This part keeps the winding of a fan motor off its iron core. The core is 50 mm long; one insulator enters from each end, and a single design must serve both.

Measure from the core's axis and end face. Twelve slots are centred at 15° and every 30° after. Each has a flat floor 37 mm from the axis, 10.5 mm wide. It widens to 23.4 mm at 61 mm, then closes to a 3.5 mm mouth at 63.5 mm. The teeth between are 9 mm wide, with sharp edges.

A needle working through the mouths winds 92 turns of 0.85 mm wire on each tooth. The coils rise 10.7 mm beyond the end face. No iron may lie bare beside the wire, which is fed from 230 V mains.

Stay between radii 30 and 67 mm, and within 15 mm beyond the end face. The winding's cut-out opens at 150 °C. Flame rating V0; 8,000 a year.

One part must line twelve slots from either end and leave no iron bare beside the wire. It is injection moulded in PA6-GF30 V0, which melts near 220 °C, well above the cut-out's 150 °C.

The liners reach 26.8 mm into the core, so two halves overlap by 2 × 26.8 − 50 = 3.6 mm. They end in tongues and sockets by turns, so that each tongue meets a socket when one half is turned over. Tongues and socket walls are about 0.8 mm thick, the full liner wall 1.8 mm.

Guards 11 mm high hold coils that rise 10.7 mm. The end plate stands on 0.5 mm feet, one on each tooth, so that the 0.75 mm radii at the liners' roots clear the iron's sharp edges. Where wire bends over the plate, the edge is rounded 1.2 mm.

The liners' mouths narrow from 6.5 to 3.7 mm, still wider than the core's 3.5 mm, so the needle passes. Their 3° slope lets the mould's halves shut without rubbing. On each side of the core's mouth they leave up to 1.5 mm of tooth tip bare, but 3 mm from the coils.

The part in CadQuery (millimetres):

```python
"""Slot insulator. Its liners end in tongues and sockets by turns, so that two like halves overlap and leave no iron bare beside the wire."""

from math import cos, radians, tan
import cadquery as cq

SLOTS = 12
TOOTH, YOKE_R, SLOT_SHOULDER, SLOT_TOP, SLOT_MOUTH = 9, 37, 61, 63.5, 3.5
END_PLATE = 2
GUARD_H = 11
GUARD_R = (33.5, 65.6)
LINER_DEPTH = 26.8
LAP_Z = -22.8
FOOT_H, FOOT_W, ROOT_R, WIRE_R, LINER_R = 0.5, 6, 0.75, 1.2, 2.9  # the end plate stands on a foot on each tooth, so that its root radii clear the iron
WINDOW, SHUT_OFF = 6.5, 3  # width of the liners' mouths at the stack's face, and the lean of their edges
LINER_OUTSIDE, LINER_SOCKET, LINER_TONGUE, LINER_INSIDE = 0.05, 1.1, 1.22, 1.75  # from the slot's wall; tongue and socket are 0.8 thick


def slot(inset, z):
    """The outline of a slot on +x at height z, its corners rounded, made smaller by inset."""
    half = radians(180 / SLOTS)
    side = [(x, x * tan(half) - TOOTH / 2 / cos(half)) for x in (YOKE_R, SLOT_SHOULDER)] + [(SLOT_TOP, SLOT_MOUTH / 2)]
    points = [cq.Vector(x, -y, z) for x, y in side] + [cq.Vector(x, y, z) for x, y in side[::-1]]
    outline = cq.Wire.makePolygon(points, close=True)
    corners = [v for v in outline.Vertices() if v.Center().x < SLOT_SHOULDER + 1]
    return outline.fillet2D(LINER_R, corners).offset2D(-inset)[0]


def in_slots(body, first=0, step=1):
    """Copies of a body on +x, turned into the slots."""
    return cq.Workplane().newObject(
        [body.rotate(cq.Vector(0, 0, 0), cq.Vector(0, 0, 1), (k + 0.5) * 360 / SLOTS) for k in range(first, SLOTS, step)]
    )


def prisms(inset, first, top, bottom, draft=0.5):
    """Drafted prisms in every other slot."""
    end = inset + (top - bottom) * tan(radians(draft))
    return in_slots(cq.Solid.makeLoft([slot(inset, top), slot(end, bottom)]), first, 2)


def slot_mouths(top):
    """The mouths through which the needle passes."""
    lean = tan(radians(SHUT_OFF))
    depth, width = top + LINER_DEPTH, WINDOW + 2 * top * lean
    mouth = (
        cq.Workplane("XY", origin=(SLOT_TOP, 0, top))
        .rect(12, width)
        .workplane(offset=-depth)
        .rect(12 - 2 * depth * lean, width - 2 * depth * lean)
        .loft()
    )
    return in_slots(mouth.val())


(inner, outer), t, top = GUARD_R, END_PLATE, GUARD_H + 1

# end plate with its two guards
insulator = (
    cq.Workplane("XZ")
    .polyline([(inner, FOOT_H), (outer, FOOT_H), (outer - 0.2, GUARD_H), (outer - 1.6, GUARD_H), (outer - 1.8, t),
               (inner + 1.8, t), (inner + 1.6, GUARD_H), (inner + 0.2, GUARD_H)])
    .close()
    .revolve(360, (0, 0, 0), (0, 1, 0))
    .edges(cq.selectors.BoxSelector((-1, -1, t - 0.1), (1, 1, t + 0.1)))
    .fillet(ROOT_R)
)

# liners, with tongues on every other one
insulator = (
    insulator
    .union(prisms(LINER_OUTSIDE, 1, FOOT_H, -LINER_DEPTH))
    .union(prisms(LINER_OUTSIDE, 0, FOOT_H, LAP_Z))
    .union(prisms(LINER_TONGUE, 0, LAP_Z, -LINER_DEPTH))
)

# room for the wire, and sockets in the liners between
insulator = (
    insulator
    .cut(prisms(LINER_INSIDE, 0, top, -LINER_DEPTH))
    .cut(prisms(LINER_INSIDE, 1, top, LAP_Z))
    .cut(prisms(LINER_SOCKET, 1, LAP_Z, -LINER_DEPTH, -0.5))
)

for z, radius in ((FOOT_H, ROOT_R), (t, WIRE_R)):
    face = [f for f in insulator.faces("|Z").vals() if abs(f.Center().z - z) < 0.01][0]
    edges = [edge for wire in face.innerWires() if len(wire.Edges()) > 1 for edge in wire.Edges()]
    insulator = insulator.newObject(edges).fillet(radius)

insulator = insulator.cut(slot_mouths(top))

feet = (
    cq.Workplane("XY")
    .polarArray((inner + outer) / 2, 0, 360, SLOTS)
    .rect(outer - inner - 2, FOOT_W)
    .extrude(FOOT_H)
    .edges("|Z")
    .fillet(1)
)

result = insulator.union(feet)
```
